A water filter on a roof-cleaning head is emptied on the roof, by hand. This part closes it.
- The port's face lies directly under a 4 mm deck, which has a 25 mm hole over it.
- Port: mouth 20.8 mm wide and 4 mm deep, then an M20 × 1.5 thread down to 16 mm.
- A wire handle on the filter basket stands in the port. It is 10.2 mm wide, its upper corners are rounded to 2.6 mm on the outside, and its top is 12 mm above the port's face. The basket may lift by 2 mm at most; the flow then presses it back onto its seat.
- Seal: a 17 × 2 O-ring, against 3 bar, which lifts the part with 0.3 × 340 = 102 N.
- It should be easy to spot on a yellow deck.
- Sun, rain and grit; 150 a year.

The basket's handle rises above the port, so the cap has to be hollow. A 12 mm pocket runs up from its lower end to 12 mm above the port's face and finishes in the drill's cone. The handle fits inside, and the cone stops it after about 1.7 mm of lift, within the 2 mm allowed.

I turn the cap from 6061 and anodise it black, which is easy to spot on the yellow deck. Orange would miss that need: it is too near the deck's yellow, which is only about 1.4 times as bright. The 24 mm knob passes the deck's hole with 0.5 mm all round and seats on the port's face. It stands 20 mm above the deck for the fingers, with a rounded top. It has no knurl or flats, so grip with wet gloves needs a trial.

Under the knob a 3 mm neck of 17.6 mm holds the O-ring. The port's mouth leaves it 1.6 mm, a squeeze of one fifth. The thread below engages over 10 mm, plenty for 102 N.

The model, in FreeCAD:

```python
"""Strainer cap, anodised black to stand out on the yellow deck."""

import math

import FreeCAD as App
import Part
from FreeCAD import Vector

DRILL_TIP = 0.3  # a 118 degree point, per diameter
PLATE = 4
SEAT_DEPTH = 28
BAIL_H = 40
CAP_D, CAP_H, CAP_R, CAP_THREAD, CAP_STUD, CAP_POCKET = 24, 20, 5, 20, 14, 12
CAP_DOME = (22, 6.5)  # the rounded top stands on a shoulder: diameter, height
CAP_RELIEF = (17.6, 3)

CAP_L = CAP_H + PLATE
POCKET_DEPTH = BAIL_H - SEAT_DEPTH + CAP_STUD  # its cone keeps the basket down

(relief, width), (dome, rise) = CAP_RELIEF, CAP_DOME
pocket_top = POCKET_DEPTH - CAP_STUD

# Half section as (radius, z): down the axis, around the pocket and up the outside
line = [(dome / 2 - CAP_R, CAP_L), (0, CAP_L),
        (0, pocket_top + DRILL_TIP * CAP_POCKET), (CAP_POCKET / 2, pocket_top), (CAP_POCKET / 2, -CAP_STUD),
        (CAP_THREAD / 2 - 1, -CAP_STUD), (CAP_THREAD / 2, 1 - CAP_STUD), (CAP_THREAD / 2, -width), (relief / 2, -width), (relief / 2, 0),
        (CAP_D / 2, 0), (CAP_D / 2, CAP_L - rise), (dome / 2, CAP_L - rise), (dome / 2, CAP_L - CAP_R)]
points = [Vector(r, 0, z) for r, z in line]

# The rounded edge of the dome closes the section
bend = CAP_R * (1 - math.sqrt(0.5))
corner = Part.Arc(points[-1], Vector(dome / 2 - bend, 0, CAP_L - bend), points[0]).toShape()

section = Part.Face(Part.Wire(Part.makePolygon(points).Edges + [corner]))
cap = section.revolve(Vector(0, 0, 0), Vector(0, 0, 1), 360)

result = cap
Part.show(result)
```
